Inside each arm joint of our robot, a hollow rotor shaft spins at up to 1,000 rpm. The arm's wiring passes through its middle and must never touch it: two power cores and a data pair, each about 1.8 mm thick. Design what shields them.

Measure from the back of the joint's housing, towards the output. The shaft's bore is 10 mm, from −9 to 43. The slow output has a 9.05 mm bore from 44.5 to 55 to hold your piece, which turns with it. At the back, your piece carries a magnet ring, 9.05 mm in the bore, at −18 to −12, whose field tells a sensor beside it the output's angle. Plugs are fitted after threading. There are six joints in a robot, so 30 a year.

The wiring needs a smooth, stiff wall between itself and the spinning shaft. A plain tube does it, sawn from drawn stock and deburred, with no machining.

Its outside is 9 mm. That fits the output's 9.05 bore with room for adhesive, carries the magnet ring directly, and leaves 0.5 mm all round inside the shaft's 10 mm bore. Ordinary drawn tube can be 0.1 mm over size, too thick to enter, so order precision tube with its outside held between 8.95 and 9.00. With a 1 mm wall the inside is 7 mm, enough for three leads of 1.8 side by side.

It runs from −18, flush with the back of the magnet ring, to 55, flush with the end of the output's bore. Only the output holds it, so some 62 mm stands free through the shaft. Steel is stiff enough to keep that end, and the ring on it, from wandering. But it must be glued in straight: even 0.05 mm of play in a bore 10.5 mm long lets the tube lean until the ring is 0.3 mm off centre. Shim the free end central in the shaft until the adhesive has set, then take the shims out.

I choose stainless 304 because it is nearly non-magnetic; plain steel inside the ring would draw the field away from the sensor.

CAD program (CadQuery, mm):

```python
"""Cable tube."""

import cadquery as cq

TUBE_D, TUBE_WALL, TUBE_Z = 9, 1, (-18, 55)

bore = TUBE_D - 2 * TUBE_WALL

result = (
    cq.Workplane("XY", origin=(0, 0, TUBE_Z[0]))
    .circle(TUBE_D / 2)
    .circle(bore / 2)
    .extrude(TUBE_Z[1] - TUBE_Z[0])
)
```
